Closes the back of a battery box that is open at the top under a lid. All in mm: x from the middle, y back from the front, z up from the underside.

- Side walls: inner faces at x ±218.5. Floor: top at z 1.5, with an inner bend radius of 1.5 into the walls.
- The wall's outer face belongs at y 735.
- Side rims, 1.5 thick with their tops at z 250, cover both corners outward of x ±178.
- Lid on z 250: four M4 screws at x ±57 and ±171, y 722.
- Corner posts, 40 square, and the 8 mm plates under them stand against the inner face. They carry the boxes above. Swelling cells push each post back with up to 3 kN; floor and rims hold its ends.
- Cells are lowered in ahead of y 681, which must stay open.
- Dry rooms, IP20. 3,000 a year.

The posts take the stack's weight, so this wall only has to close the box, hold the lid's rear edge and brace the posts. DC01 sheet of 1.5 mm, as thick as the side rims, is cut by laser and needs one fold.

The fold makes a rim 23 mm wide and 356 mm long, which fills the gap between the side rims. It stiffens the long top edge and gives the lid's four clinch nuts a flat seat: with their middle 13 mm from the back, 10 mm of rim remains in front. The rim ends at y 712, well behind the cells' way in.

Beside the fold the sheet stops at z 248.5, so its corners pass under the side rims. A relief of 1.5 mm at each end keeps the bend from tearing. The wall's corners are rounded to 1.5 mm to follow the floor's bend. Two spare 4 mm holes lie on the middle line. The wall is welded in before powder coating.

CAD program (CadQuery, mm):

```python
"""Rear wall. Its outer face lies on y = 0."""

import cadquery as cq

THIN = 1.5
SOFT_BEND = 1
RELIEF = 1.5
CLINCH = {3: (4.2, 6.3, 1.5), 4: (5.4, 7.9, 2), 5: (6.4, 8.7, 2)}  # hole, body, height
WIDTH, LENGTH, HEIGHT = 440, 735, 250
WALL_X = WIDTH / 2 - THIN  # inner face of a side wall
RIM = 23
REAR_FLANGE_X = 178
LID_SCREWS_REAR = [(x, LENGTH - 13) for x in (-171, -57, 57, 171)]
SPARE_HOLE = 4  # for rack ears and stack clamps
REAR_HOLES = [(0, 177), (0, 225)]

wall = (
    cq.Workplane("XZ")
    .center(0, HEIGHT / 2)
    .rect(2 * WALL_X, HEIGHT - 2 * THIN)
    .extrude(THIN)
    .edges("|Y")
    .fillet(THIN)
)
notch = (
    cq.Workplane("XZ")
    .center(0, HEIGHT - 1.5 * THIN)
    .rect(2 * (REAR_FLANGE_X + RELIEF), 3 * THIN)
    .extrude(THIN)
)
spare_holes = cq.Workplane("XZ").pushPoints(REAR_HOLES).circle(SPARE_HOLE / 2).extrude(THIN)

inner = SOFT_BEND * THIN
outer = inner + THIN
flange = (
    cq.Workplane("YZ")
    .moveTo(0, HEIGHT - 4 * THIN)
    .lineTo(0, HEIGHT - outer)
    .tangentArcPoint((-outer, HEIGHT), relative=False)
    .lineTo(-RIM, HEIGHT)
    .lineTo(-RIM, HEIGHT - THIN)
    .lineTo(-outer, HEIGHT - THIN)
    .tangentArcPoint((-THIN, HEIGHT - outer), relative=False)
    .lineTo(-THIN, HEIGHT - 4 * THIN)
    .close()
    .extrude(REAR_FLANGE_X, both=True)
)
lid_holes = (
    cq.Workplane("XY", origin=(0, -LENGTH, HEIGHT))
    .pushPoints(LID_SCREWS_REAR)
    .circle(CLINCH[4][0] / 2)
    .extrude(-THIN)
)

result = wall.cut(notch).cut(spare_holes).union(flange).cut(lid_holes)
```
